The sheet cover of a microplate sealer is held down at two points on its top, each by an M4 countersunk screw that runs into a pillar 7 mm across its flats, and this part sits between screw, sheet and pillar. Taking the pillar's top as zero, the 1.5 mm sheet lies from 1.5 to 3 mm above it and has a hole of 10.5 mm; the screw must be able to be done up hard without pulling the sheet down towards the pillar. The spot is wiped daily with 70% ethanol, and 160 are needed a year.

The sheet floats 1.5 mm above its pillar, so a screw that bore on it alone would dish it. This washer has a 10.2 mm barrel, 3 mm long, which passes through the sheet and stands on the pillar. The screw clamps barrel to pillar, while a flange of 13 x 0.6 mm just holds the sheet in place. The flange laps the edge of the hole by (13 - 10.5) / 2 = 1.25 mm.

The screw's head sinks into a countersink 9.4 mm wide and 2.45 mm deep. That is more than the whole thickness of the sheet, but in the washer 3.6 - 2.45 = 1.15 mm of metal remains below it.

Every face is round about one axis, so the part is turned from bar. Stainless 303 cuts well and stands ethanol without a coating that the screw's head would scratch.

The part in CadQuery (millimetres):

```python
"""Cup washer."""

import cadquery as cq

CLEAR = 4.5
SINK = 9.4  # ISO 15065
CAB_H = 224
CUP_Z = 221

result = (
    cq.Workplane("XY")
    .circle(10.2 / 2)
    .extrude(CAB_H - CUP_Z)
    .faces(">Z")
    .workplane()
    .circle(13 / 2)
    .extrude(0.6)
    .faces(">Z")
    .workplane()
    .cskHole(CLEAR, SINK, 90)
)
```
